- Hollow motor shaft of a robot joint, up to 4,040 rpm, about 6 N m at peak. z = 0 is the drive's seat, + toward the output.
- A fixed-length cable tube, 26 mm outside, runs through it and turns slowly.
- Wave generator: 35 mm bore, seated at z = 33.5, six M4 on a 46 mm circle. It pushes along the shaft with up to 270 N, either way.
- Bearings: 35 × 47 × 7 mm from z = 49, its inner ring tight on the shaft, its outer ring free to slide; 40 × 52 × 7 mm from z = -46 to -39, which locates the shaft.
- Seal lip: 55 mm, at z = 1.5 to 6.5, against gear grease.
- Rotor: 51 mm bore, z = -34.5 to -4.5.
- Brake disc: at z = -52.5 to -50.1, round hole of 39.6 mm with two flats 36 mm apart.
- Encoder ring: M35 × 0.5, z = -72.5 to -69. Only its rear 2 mm are threaded; the plain rest of its 35 mm bore centres it on the shaft.
- 2,000 a year.

At 4,040 rpm the seal's lip runs at π × 0.055 × 67 = 11.6 m/s, so its land must be hard and smooth. C45 can be hardened there and ground. I turn the shaft from hollow bar and bore it to 28 mm, 1 mm clear of the tube all round.

The diameters step down from the 55 mm seal land toward the rear: rotor seat 50.97, bearing seat 40.01, thread 35. So rotor, bearing, brake disc and ring all go on from behind. A second 55 mm collar, 7 mm thick, takes the wave generator's six screws. Between the collars the shaft is necked to 36 mm.

The push of 270 N goes into the rear bearing by form: a 42 mm shoulder on one side, and a circlip in a 39 mm groove on the other. Two milled flats, 36 mm apart, drive the brake disc. The rotor is bonded on and the two are balanced together.

The part in CadQuery (millimetres):

```python
"""Large motor shaft."""

import cadquery as cq

LEAD_IN = 0.5
PLAY = 0.03
SEAT_GRIP = 0.01
CIRCLIP_PLAY = 0.05
SPIGOT = 1.5
RING_H = 3.5

flange_t, brim, race_h = 6, 4, 24
spline_h = 14
cam_h, cam_pcd, cam_m, cam_n = 15, 46, 4, 6
shaft_bore, collar_d, collar_h, flats = 28, 55, 7, 36
front_bearing, rear_bearing = (35, 47, 7), (40, 52, 7)
circlip, groove_d = 1.5, 39
stack, coil_h, rotor_bore = 26, 5.5, 51
leg = 25

# A drive's z is 0 at its seat in the link and rises toward the output
spline_top = flange_t + brim + race_h + 1 + spline_h
cam_z = spline_top - 0.5 - cam_h
stack_top = -1 - coil_h
housing_end = -stack - 2 * coil_h - 2 - SPIGOT
shield_z = housing_end + SPIGOT
bearing_z = shield_z - rear_bearing[2]
shield_end = bearing_z - 2.5
groove_w = circlip + CIRCLIP_PLAY
plate_z = shield_end - leg

# Along the motor shaft: the two ends of the rotor's seat, the end of the brake's seat, the shaft's end, and the top of the seal's land
rotor_top, rotor_end = stack_top + 2, stack_top - stack - 2.5
brake_end, end = plate_z + 1 + RING_H, plate_z + 1
land = flange_t + SPIGOT + 2.5
top, journal_end = spline_top + front_bearing[2] - 0.5, shield_end - 0.5

# Radii
bore, collar = shaft_bore / 2, collar_d / 2
nose = (front_bearing[0] + SEAT_GRIP) / 2
rotor = (rotor_bore - PLAY) / 2
rear = (rear_bearing[0] + SEAT_GRIP) / 2
waist = front_bearing[0] / 2 + 0.5
hub = rear_bearing[0] / 2 - 0.25
ring = (front_bearing[0] - PLAY) / 2
step = rear_bearing[0] / 2 + 1

motor_shaft_profile = [
    (bore, top), (nose - 0.3, top), (nose, top - 0.3), (nose, cam_z),
    (collar - LEAD_IN, cam_z), (collar, cam_z - LEAD_IN), (collar, cam_z - collar_h),
    (waist, cam_z - collar_h), (waist, land), (collar - LEAD_IN, land), (collar, land - LEAD_IN),
    (collar, rotor_top + LEAD_IN), (collar - LEAD_IN, rotor_top), (rotor, rotor_top),
    (rotor, rotor_end + 0.3), (rotor - 0.3, rotor_end), (step, rotor_end), (step, shield_z),
    (rear, shield_z), (rear, journal_end), (hub, journal_end - 0.5), (hub, brake_end),
    (ring, brake_end), (ring, end + 0.3), (ring - 0.3, end), (bore, end),
]

shaft = cq.Workplane("XZ").polyline(motor_shaft_profile).close().revolve(360, (0, 0), (0, 1))

circlip_groove = (
    cq.Workplane("XY")
    .workplane(offset=bearing_z - groove_w)
    .circle(collar_d / 2)
    .circle(groove_d / 2)
    .extrude(groove_w)
)

cam_holes = (
    cq.Workplane("XY")
    .workplane(offset=cam_z - collar_h)
    .polarArray(cam_pcd / 2, 45, 360, cam_n)
    .circle(cam_m / 2)
    .extrude(collar_h)
)

# two flats drive the brake's disc
disc_flats = (
    cq.Workplane("XY")
    .workplane(offset=shield_end - leg)
    .pushPoints([(-(flats + 10) / 2, 0), ((flats + 10) / 2, 0)])
    .rect(10, collar_d)
    .extrude(leg)
)

result = shaft.cut(circlip_groove).cut(cam_holes).cut(disc_flats)
```
